Each of two small servo motors in a robot's forearm drives a toothed belt to the wrist. We need one plate that mounts either motor and lets a fitter set the belt's tension. There is no room for a tensioner roller.

The motor's axis is the datum, with x toward the wrist. The motor comes from behind: 40 mm square flange 5 mm thick, 30 mm pilot 2.5 mm high, four holes for M3 on a 46 mm circle, on the diagonals. The casting has a flat ledge, 68 × 79 mm, round a window 50 mm high. Its M4 threads are at (-20, 32), (20, 32) and (0, -32). The motor must move at least 2 mm either way along x.

The belt runs 18 mm above the ledge and transmits up to 60 N, besides its tension. It is tightened with a spring balance hooked to your part. That makes 600 plates a year.

A flat plate that slides on the ledge is the least that does this: motor and tension adjustment in one piece. It is 4 mm S235, 58 × 76 mm, laser-cut and zinc-plated. Four millimetres holds the M3 threads and swallows the motor's 2.5 mm pilot in a 30.3 mm hole.

Three slots, 4.5 mm wide, let it travel 2.5 mm either way along the belt. Inside the 68 mm ledge, 5 mm stays free at each end, so the ledge never stops the plate before the slots do. The screws sit 32 mm above or below the axis, 7 mm beyond the window's edge, on solid ledge.

A 5 mm hole at the end away from the wrist takes the spring balance's hook. Seen from above, it lies on the belt's line, so the pull doesn't turn the plate while the screws are tightened. But the belt pulls 16 mm higher than the plate's middle, which tips this end up off the ledge. So the fitter first runs the screws down until the plate lies flat and just slides.

The M3 threads are tapped in the plate, so the motor needs no nuts.

The part in build123d (millimetres):

```python
"""Wrist motor plate."""

import math
from collections import namedtuple
from build123d import *

Motor = namedtuple("Motor", "frame flange_t pcd screw pilot pilot_l shaft shaft_l length cap cap_l rotor stack plug key_z key_l")
WRIST_MOTOR = Motor(40, 5, 46, 3, 30, 2.5, 8, 25, 82, 37, 18, 19, 44, 180, 7, 16)
GAUGE_HOLE = 5  # in each motor plate, for the spring balance that sets the belt's tension
WRIST_PLATE, WRIST_PLATE_SCREWS = (58, 76, 4), [(-20, 32), (20, 32), (0, -32)]
PITCH = {3: 0.5, 4: 0.7, 5: 0.8, 6: 1, 8: 1.25, 10: 1.5, 12: 1.75, 16: 1.5, 20: 1.5, 32: 1.5, 40: 1.5}  # from 16: gland threads
CLEAR = {3: 3.4, 4: 4.5, 5: 5.5, 6: 6.6, 8: 9, 10: 11, 12: 13.5}


def at_z(z):
    return Plane.XY.offset(z)


def polar(r, angle):
    return r * math.cos(math.radians(angle)), r * math.sin(math.radians(angle))


def slab(plane, u, v, width, height, corner, turn=0):
    """A rectangle with round corners about u, v on a plane."""
    with BuildSketch(plane) as s:
        with Locations((u, v)):
            RectangleRounded(width, height, corner, rotation=turn)
    return s.sketch


def outline(plane, points, corner=0):
    with BuildSketch(plane) as s:
        with BuildLine():
            Polyline(*points, close=True)
        make_face()
        if corner:
            fillet(s.vertices(), corner)
    return s.sketch


def half_section(points):
    """Radius, height points, to revolve about z."""
    return outline(Plane.XZ, points)


UP = (0, 0, 1)
STANDING = (Align.CENTER, Align.CENTER, Align.MIN)
Holes = namedtuple("Holes", "way points d depth kind lead", defaults=("drill", 0))
Flat = namedtuple("Flat", "way point along length width above corner", defaults=(0,))
Slot = namedtuple("Slot", "way start end width depth")


def seat(point, way, along=None):
    """The frame at a point whose z is the given way."""
    return Location(Plane(origin=point, x_dir=along, z_dir=way))


def oblong(plane, u, v, length, width):
    with BuildSketch(plane) as s:
        with Locations((u, v)):
            SlotOverall(length, width)
    return s.sketch


def cut(*features):
    """Takes machined features out of the part being built."""
    for f in features:
        if isinstance(f, Flat):
            with Locations(seat(f.point, f.way, f.along)):
                if not f.corner:
                    Box(f.length, f.width, f.above, align=STANDING, mode=Mode.SUBTRACT)
            if f.corner:
                extrude(slab(Plane(seat(f.point, f.way, f.along)), 0, 0, f.length, f.width, f.corner), f.above, dir=f.way, mode=Mode.SUBTRACT)
            continue
        if isinstance(f, Slot):
            run = Vector(f.end) - Vector(f.start)
            extrude(oblong(Plane(seat(f.start, f.way, run)), run.length / 2, 0, run.length + f.width, f.width), -f.depth, dir=f.way, mode=Mode.SUBTRACT)
            continue
        r = f.d / 2
        points = [(0, 0), (r + f.lead, 0), (r, -f.lead), (r, -f.depth)] if f.lead else [(0, 0), (r, 0), (r, -f.depth)]
        if f.kind == "tap":  # drilled three pitches past the thread
            core, floor = (f.d - PITCH[f.d]) / 2, -f.depth - 3 * PITCH[f.d]
            points += [(core, -f.depth), (core, floor), (0, floor - 0.36 * core)]
        elif f.kind == "ream blind":  # drilled 2 past the reamer
            points += [(r - 0.1, -f.depth), (r - 0.1, -f.depth - 2), (0, -f.depth - 2 - 0.36 * r)]
        else:
            points.append((0, -f.depth))
        tool = Solid.revolve(half_section(points).face(), 360, Axis.Z)
        add([tool.moved(seat(p, f.way)) for p in f.points], mode=Mode.SUBTRACT)


def tapped(spots, size, thickness):
    return Holes(UP, [(u, v, thickness) for u, v in spots], size, thickness, "tap through")


def pierce(spots, d, thickness):
    with Locations(*[(u, v, 0) for u, v in spots]):
        Cylinder(d / 2, thickness, align=STANDING, mode=Mode.SUBTRACT)


def slots(spots, d, travel, thickness):
    with BuildSketch() as s:
        with Locations(*spots):
            SlotCenterToCenter(travel, d)
    extrude(s.sketch, thickness, mode=Mode.SUBTRACT)


WRIST_PLATE_CUTS = {"motor screws": tapped([polar(WRIST_MOTOR.pcd / 2, a) for a in range(45, 360, 90)], WRIST_MOTOR.screw, WRIST_PLATE[2])}

with BuildPart() as plate:
    extrude(slab(at_z(0), 0, 0, *WRIST_PLATE[:2], 5), WRIST_PLATE[2])
    pierce([(0, 0)], WRIST_MOTOR.pilot + 0.3, WRIST_PLATE[2])
    slots(WRIST_PLATE_SCREWS, CLEAR[4], 5, WRIST_PLATE[2])
    pierce([(7 - WRIST_PLATE[0] / 2, 0)], GAUGE_HOLE, WRIST_PLATE[2])
    cut(*WRIST_PLATE_CUTS.values())

result = plate.part
```
